This cover closes the wrist joint of a bench arm. The same piece must fit both sides.

It lies on a flat, drop-shaped steel plate: 27 mm radius round the main axis, 11 mm radius round a second axis 46 mm away.

On the main axis:
- An M5 screw with a 15 mm washer presses through the cover onto the plate with a steady 720 N.
- Two rivet heads, 7 mm across and 2.4 mm high, stand 17 mm from the axis.

On the second axis:
- On one side of the joint, a steel spacer, 9 mm diameter and 6.5 mm long, takes a hand knob's force. The cover must centre it and stay unloaded.
- On the other side, an M6 nut (10 mm across flats, 5.2 mm high) must be kept from turning.

Visible, handled, indoors. 40,000 a year, two per product.

One moulding can serve both sides if its nose holds either the spacer or the nut. I give the nose a hexagon pocket from below, 10.4 mm across flats and 5.4 deep, and a 9.2 mm round hole through the roof above it. The nut sits in the pocket against the plate; the spacer is centred by the hole. The cover is 6.4 mm high, 0.1 less than the spacer, so the knob's force stays in steel.

The main screw does press on plastic. Its washer sits in a well on a solid floor, 2 mm thick, flat on the plate. The pressure is 720 N over 153 mm², or 4.7 MPa, which ABS can bear for long periods.

Elsewhere it is a domed shell of about 1.5 mm that clears the rivet heads. Its outline overhangs the plate by 0.5 mm and hides the edge. Everything opens towards the plate or straight away from it, so it moulds with a straight pull.

CAD program (FreeCAD, mm):

```python
"""Wrist cover."""

import FreeCAD as App
import Part
from FreeCAD import Vector
from math import acos, cos, pi, radians, sin, tan

WRIST_SPACER = (6.2, 9, 6.5)
SEAT_WASHER = (5.3, 15, 1.2)
WRIST_R = 27.5
NOSE = 46
NOSE_R = 11.5
COVER_H = 6.4
COVER_WALL = 1.5
COVER_SEAT = 2
NUT_POCKET = 5.4


def drop(big, small, z):
    """The wrist's drop-shaped outline at height z."""
    lean = acos((small - big) / NOSE)
    ax, ay = big * cos(lean), big * sin(lean)
    bx, by = small * cos(lean) - NOSE, small * sin(lean)
    a1, a2 = Vector(ax, ay, z), Vector(ax, -ay, z)
    b1, b2 = Vector(bx, by, z), Vector(bx, -by, z)
    return Part.Wire([
        Part.makeLine(a1, b1),
        Part.Arc(b1, Vector(-NOSE - small, 0, z), b2).toShape(),
        Part.makeLine(b2, a2),
        Part.Arc(a2, Vector(big, 0, z), a1).toShape(),
    ])


def rod(d, z, length, x=0, taper=0):
    """A round boss or hole from height z, centred at x."""
    base = Vector(x, 0, z)
    if taper == 0:
        return Part.makeCylinder(d / 2, length, base)
    return Part.makeCone(d / 2, d / 2 - length * tan(radians(taper)), length, base)


def screw_well(body):
    """Adds the sunk seat of the middle screw to the cover."""
    return (
        body.fuse(rod(SEAT_WASHER[1] + 3.4, 0, COVER_H - 1.2, taper=-2))
        .cut(rod(SEAT_WASHER[1] + 0.4, COVER_SEAT, COVER_H, taper=-6))
        .cut(rod(5.5, 0, COVER_SEAT))
    )


crown = [(0, 0, 0), (2.2, 1.2, 0.4), (4.4, 6, 1), (5.7, 11.5, 1.7), (COVER_H, 18, 2.5)]  # z, inset at the disc, at the nose


def dome(depth):
    """The crowned drop, set in by depth."""
    sections = [
        drop(
            WRIST_R - big - depth * (1.2 - z / COVER_H),
            NOSE_R - small - depth,
            z * (1 - depth / COVER_H),
        )
        for z, big, small in crown
    ]
    return Part.makeLoft(sections, True, False, False, 8)


def hexagon(apothem, z):
    """The corners of the nut's outline at height z, the first one repeated."""
    r = apothem / cos(pi / 6)
    corners = [Vector(r * cos(i * pi / 3) - NOSE, r * sin(i * pi / 3), z) for i in range(6)]
    return corners + corners[:1]


cover = screw_well(dome(0).cut(dome(COVER_WALL)))

# holds the wrist knob's spacer; on the far side it traps the M6 nut against the plate
low = hexagon(5.2, 0)
high = hexagon(5.2 - NUT_POCKET * tan(radians(0.6)), NUT_POCKET)
outlines = [low[::-1], high]
for i in range(6):
    outlines.append([low[i], low[i + 1], high[i + 1], high[i], low[i]])
nut_pocket = Part.Solid(Part.Shell([Part.Face(Part.makePolygon(o)) for o in outlines]))
cover = (
    cover.fuse(rod(14.6, 0, COVER_H - 1, x=-NOSE, taper=-2))
    .cut(rod(WRIST_SPACER[1] + 0.2, 0, COVER_H, x=-NOSE))
    .cut(nut_pocket)
)

result = cover.removeSplitter()
Part.show(result)
```
